Up to six power transistors and diodes, losing 31 W together, must be cooled by air at about 50 °C that a fan drives lengthwise past this part. It stands on a circuit board 1.6 mm thick, held from below by two M3 x 10 screws, 58 mm apart on its centreline, over 0.5 mm washers. A 1 mm plastic sheet lies across its top, 58 mm above the board, on M3 x 6 screws at the same spacing. The devices are 16 mm wide and 5 thick and stand from 4 to 25 mm above the board, over 0.3 mm insulating pads 26 mm high. Their M3 x 10 screws, with 0.5 mm washers, lie 19 mm up. Four go on one side, two and a thermostat on the other, 17.5 mm apart, staggered by half that. Neighbours leave 75 mm of length and 30 of width. Each module takes two: 20,000 a year.

The section is the same all along the air's path, so I extrude it in aluminium 6063-T6, saw it to 70 mm, then drill and tap it. Tumbling takes off burrs that would pierce the pads.

The lower half is a plain spine 6 mm thick with devices on both faces. Their screws reach 4.2 mm into it and stop short of the opposite pad. Staggering gives every screw its own tapped hole, 8.75 mm from the next.

Above the pads come seven fins, 28 mm wide and 1.5 thick, at 4.75 mm pitch. The gaps are 3.25 mm wide and at most 12.5 deep, under four to one, which an extrusion die stands. They give about 0.024 m²; at an assumed 30 W/m²K, 31 W makes the sink some 43 K warmer than the air, to be tested.

Between the fins the stem thins to 3 mm, but the top 11 mm goes back to 6, to leave 1.5 mm of wall round the upper threads. The foot is tapped 10 mm deep for the board's screws.

The model, in CadQuery:

```python
"""Heat sink."""

import cadquery as cq

M3 = 3
SINK_L, SINK_H, SINK_W, SPINE, STEM, FIN, FIN_PITCH, FINS = 70, 58, 28, 6, 3, 1.5, 4.75, 7
SINK_FEET, SINK_TAP, TIP_TAP, SEATS, SEAT_PITCH, SEAT_H = (-29, 29), 10, 7.5, 7, 8.75, 19  # the seats are used from either face in turn

TIP_H = 2 * FIN_PITCH + FIN

sink = (
    cq.Workplane("YZ")
    .rect(SPINE, SINK_H - (FINS - 1) * FIN_PITCH, centered=(True, False))
    .extrude(SINK_L / 2, both=True)
    .moveTo(0, 0)
    .rect(STEM, SINK_H, centered=(True, False))
    .extrude(SINK_L / 2, both=True)
    .moveTo(0, SINK_H - TIP_H / 2)
    .rect(SPINE, TIP_H)
    .extrude(SINK_L / 2, both=True)
    .pushPoints([(0, SINK_H - FIN / 2 - k * FIN_PITCH) for k in range(FINS)])
    .rect(SINK_W, FIN)
    .extrude(SINK_L / 2, both=True)
    .edges("|X")
    .fillet(0.5)
)

seats = (
    cq.Workplane("XZ", origin=(0, 0, SEAT_H))
    .rarray(SEAT_PITCH, 1, SEATS, 1)
    .circle(M3 / 2)
    .extrude(SPINE, both=True)
)
sink = sink.cut(seats)

for z, deep, way in ((0, SINK_TAP, 1), (SINK_H, TIP_TAP, -1)):
    feet = cq.Workplane("XY", origin=(0, 0, z)).pushPoints([(u, 0) for u in SINK_FEET])
    sink = sink.cut(feet.circle(M3 / 2).extrude(way * deep))
    sink = sink.cut(feet.circle(1.25).extrude(way * (deep + 2)))

result = sink
```
